Five 4 mm air tubes and two 3 mm leads pass through a robot's hollow wrist, and this piece keeps them apart from the grease and teeth of the gear that turns the tool flange. Measured along the flange's axis from the bend axis, a slot 56 mm wide with inner corners of radius 9 ends at −4 mm, a 54 mm bore leads on to the gear room at 8 mm, a seal for a 48 mm shaft turns at 14.5 to 22.5 mm, a gear lip of 49.2 mm bore at 26 to 30 mm, and the flange's 50 mm bore from there on. On the bend axis, the 36 mm bore of the gear's pinion breaks through one side of the slot and the 54 mm bore, and pockets for screws, up to 17.5 mm from that axis, break through the other. Gear and flange turn 455° each way at up to 700°/s, the wrist bends 150° each way and swings the lines along the slot, the lines need 40 mm of free width, and 40 pieces are needed a year.

The shape is a channel that runs into a tube with a step, thin all over. Printing it in PA12 powder needs no tool, and the inside has no joint for the lines to catch on.

Walls are 1.6 mm. The channel, 55.6 mm wide, lies in the slot and starts at −24 mm, 6 mm before the pinion's bore; behind it a 53.6 mm tube fills the bore. A barb of 55 mm snaps out behind the bore's edge at 8 mm and holds the piece. It is bedded in liquid gasket, because a snap fit alone would let grease creep past.

The nose narrows to 48 mm outside and 44.8 mm inside, more than the lines need. It reaches to 40 mm, so the lines leave it inside the flange, and it clears the gear's lip by 0.6 mm and the flange by 1 mm all round. Printed nylon is too rough for a seal's lip, so a thin ground steel sleeve is bonded on from 13 to 25 mm. Its bore is 48.04 mm, and powder printing holds a nose of 48 mm only to about ±0.3 mm, so many wouldn't take it: the nose is printed at 49 mm and, held on an expanding mandrel, turned to 47.95 mm from 13 mm to its end. The shoulder that this leaves stops the sleeve in its place.

With the wrist bent 90° or more the lines are drawn over the edge where the channel's floor meets the tube, and on a sharp one they can chafe through. That edge is rounded by 1.5 mm, which still leaves 1.6 mm of wall, and the inner edges of the channel's ends by 0.8 mm. Beyond these the floor of the wrist body's slot runs on to 49 mm from the bend axis, and the lines bend over its ends too: the body's designer is asked to round both by 1.5 mm.

The part in CadQuery (millimetres):

```python
"""Wrist liner. It lines the slot, snaps in behind the passage and runs on into the tool flange: the bevel gears' grease stays in, and the tubes stay off their teeth."""

import math
import cadquery as cq

CABLE_TUBE = 48
LINER_D = CABLE_TUBE
SLOT = 56
SLOT_FLOOR, SLOT_ROUND = -4, 9
PASSAGE_FACE = 8

LINER_WALL, LINER_BARB = 1.6, 0.5
NOSE_PRINTED, NOSE_D, NOSE_FROM = 49, 47.95, 13  # the nose is printed at the first diameter and turned to the second, for its wear sleeve, from a shoulder at the third
LIP_ROUND, END_ROUND = 1.5, 0.8  # where the lines are drawn over the liner's edges as the wrist bends

floor, side, r, edge = SLOT_FLOOR - 0.1, SLOT / 2 - 0.2, SLOT / 2 - 1.2, PASSAGE_FACE + 0.15


def channel(start, end, half_width, height, corner):
    """A block along X, with its upright edges rounded at the floor."""
    return (
        cq.Workplane("XY", origin=(start, 0, 0))
        .box(end - start, 2 * half_width, height, centered=(False, True, True))
        .edges("|Z and >X")
        .fillet(corner)
    )


def turned(profile):
    """A profile of (radius, level) revolved about the X axis."""
    return (
        cq.Workplane("XZ")
        .polyline([(level, radius) for radius, level in profile])
        .close()
        .revolve(360, (0, 0, 0), (1, 0, 0))
    )


outside = [(r, -13), (r, edge), (SLOT / 2 - 1 + LINER_BARB, edge), (SLOT / 2 - 1 + LINER_BARB, edge + 1), (NOSE_PRINTED / 2, edge + 4), (NOSE_PRINTED / 2, NOSE_FROM),
           (NOSE_D / 2, NOSE_FROM), (NOSE_D / 2, 38), (NOSE_D / 2 - 0.6, 40)]
inside = [(r - LINER_WALL, -25), (r - LINER_WALL, edge), (LINER_D / 2 - LINER_WALL, edge + 4), (LINER_D / 2 - LINER_WALL, 40)]

part = (
    channel(-24, floor, side, 64, SLOT_ROUND)
    .union(turned([(0, -13), *outside, (0, 40)]))
    .cut(channel(-29, floor - LINER_WALL, side - LINER_WALL, 66, SLOT_ROUND - LINER_WALL))
    .cut(turned([(0, -25), *inside, (0, 40)]))
)


def on_lip(e):
    p = e.positionAt(0.5)
    return p.x < 0 and math.isclose(math.hypot(p.y, p.z), r - LINER_WALL, abs_tol=0.01)


# the edge between the channel and the tube, which lies on the tube's bore
part = part.edges().filter(on_lip).fillet(LIP_ROUND)
# the floor's inner edge at each end of the channel; the fillet runs on round the corners and up the sides
part = part.edges("|Y").edges(">>X[-2]").fillet(END_ROUND)

result = part
```
